Please design the carrier that holds a magnetic encoder ring on the rear end of a motor shaft, running at 2,222 rpm. Datum is the shaft's end face, with heights away from it.

The shaft end is a square, 40 mm across flats, with its corners turned to 44.7 mm. It is 36 mm inside, with four M2 threads, one in each corner, on a 40.5 mm circle. A picked shim, 0.46 mm nominal, goes between shaft and carrier to set the sensor gap. The ring is 58.5 × 71 × 1.5 mm, will be bonded, and has its back at 3.6.

It is crowded there. A fixed brake plate, 78 mm across, lies level with the datum, and three screw heads on it rise to 1.65, no nearer the axis than 32.6 mm. A second encoder, 55 mm across, turns at another speed inside the ring from 2.6 upward. A 30 mm tube passes through the middle. Yearly number: 500.

The second encoder and the brake squeeze this part into a shallow dish. Its web is 1.6 mm thick and ends at 2.06, about half a millimetre below the second encoder. Only countersunk M2 heads fit there.

A 35.97 mm pilot centres the hub in the shaft's bore. Outside the shaft the underside steps up 0.4 mm, which keeps it off the brake plate. The body stays at 62 mm, inside the three screw heads, and only above them does a 1.1 mm rim spread to 71 mm under the ring. A land of 58.47 mm, 1.2 mm high, centres the ring.

The dish is 56.4 mm inside and leaves 0.7 mm round the second encoder. The 32 mm bore leaves 1 mm round the tube.

It is turned from 6061-T6 bar in two chuckings, then drilled and countersunk. Aluminium is light on a fast shaft and doesn't disturb the ring's field.

The part in CadQuery (millimetres):

```python
"""Motor encoder hub. z = 0 is its seat on the shim, 0.46 above the shaft's end face; z runs away from the shaft."""

import cadquery as cq

FIT = 0.03                # play of spigots and sliding seats (H7/g6)
EDGE = 0.3
CLEAR = {2: 2.2, 2.5: 2.7, 3: 3.4, 4: 4.5, 5: 5.5}       # clearance holes
SINK = {2: 4.0, 2.5: 5.0, 3: 6.9}                        # countersinks
PLATE_T = 6
SPLINE_T = 12.5
RACE_W = 24
BRIM_T = 3.5
HOUSING_L = 56.5
Z_INNER = PLATE_T + SPLINE_T
Z_RACE = Z_INNER + 1
Z_BRIM = Z_RACE + RACE_W
Z_HOUSING = Z_BRIM + BRIM_T
Z_COVER = Z_HOUSING + HOUSING_L
HUB_SCREWS = (20.25, 4, 45)
REAR_BEARING = (45, 58, 7)
Z_SHAFT = 7
SHAFT_L = 91.5
SHAFT_BORE = 36
SPIGOT_L = 1.5
Z_RIBS = Z_COVER + SPIGOT_L
MOTOR_RING = (58.5, 71, 1.5)     # 128 master poles of 1.5 on a 61.1 circle, nonius track outside
MOTOR_SHIM_T = 0.46
SENSOR_H, SENSOR_GAP = 0.9, 0.5
Z_RINGS = Z_RIBS - SENSOR_H - SENSOR_GAP - MOTOR_RING[2]
Z_MOTOR_HUB = Z_SHAFT + SHAFT_L + MOTOR_SHIM_T
HUB_BORE, HUB_PILOT_L, HUB_WEB_T, HUB_DISH_D = 32, 2.2, 1.6, 56.4
HUB_BODY_D, HUB_RELIEF, HUB_RIM_T = 62, 0.4, 1.1                      # clear of the brake and its screws


def contour(profile):
    """Corners (diameter, z[, chamfer]) as points (r, z)."""
    points = []
    for k, (d, z, *edge) in enumerate(profile):
        here = cq.Vector(d / 2, z)
        if not edge:
            points.append((here.x, here.y))
            continue
        for p in (profile[k - 1], profile[(k + 1) % len(profile)]):
            end = here + (cq.Vector(p[0] / 2, p[1]) - here).normalized() * edge[0]
            points.append((end.x, end.y))
    return points


SHAFT_TAIL_D = REAR_BEARING[0] - 0.3     # the bearing slips over the tail
RING_SEAT = Z_RINGS - Z_MOTOR_HUB
MOTOR_HUB_PROFILE = [
    (HUB_BORE, -HUB_PILOT_L, EDGE), (SHAFT_BORE - FIT, -HUB_PILOT_L, EDGE), (SHAFT_BORE - FIT, 0), (SHAFT_TAIL_D, 0),
    (SHAFT_TAIL_D + 2 * HUB_RELIEF, HUB_RELIEF), (HUB_BODY_D, HUB_RELIEF, EDGE), (HUB_BODY_D, RING_SEAT - HUB_RIM_T),
    (MOTOR_RING[1], RING_SEAT - HUB_RIM_T, 0.2),
    (MOTOR_RING[1], RING_SEAT), (MOTOR_RING[0] - FIT, RING_SEAT), (MOTOR_RING[0] - FIT, RING_SEAT + 1.2, EDGE),
    (HUB_DISH_D, RING_SEAT + 1.2), (HUB_DISH_D, HUB_WEB_T), (HUB_BORE, HUB_WEB_T, EDGE)]

radius, count, start = HUB_SCREWS
result = (
    cq.Workplane("XZ")
    .polyline(contour(MOTOR_HUB_PROFILE)).close()
    .revolve(360, (0, 0, 0), (0, 1, 0))
    .copyWorkplane(cq.Workplane("XY", origin=(0, 0, HUB_WEB_T)))
    .polarArray(radius, start, 360, count)
    .cskHole(CLEAR[2], SINK[2], 90, depth=HUB_WEB_T)
)
```
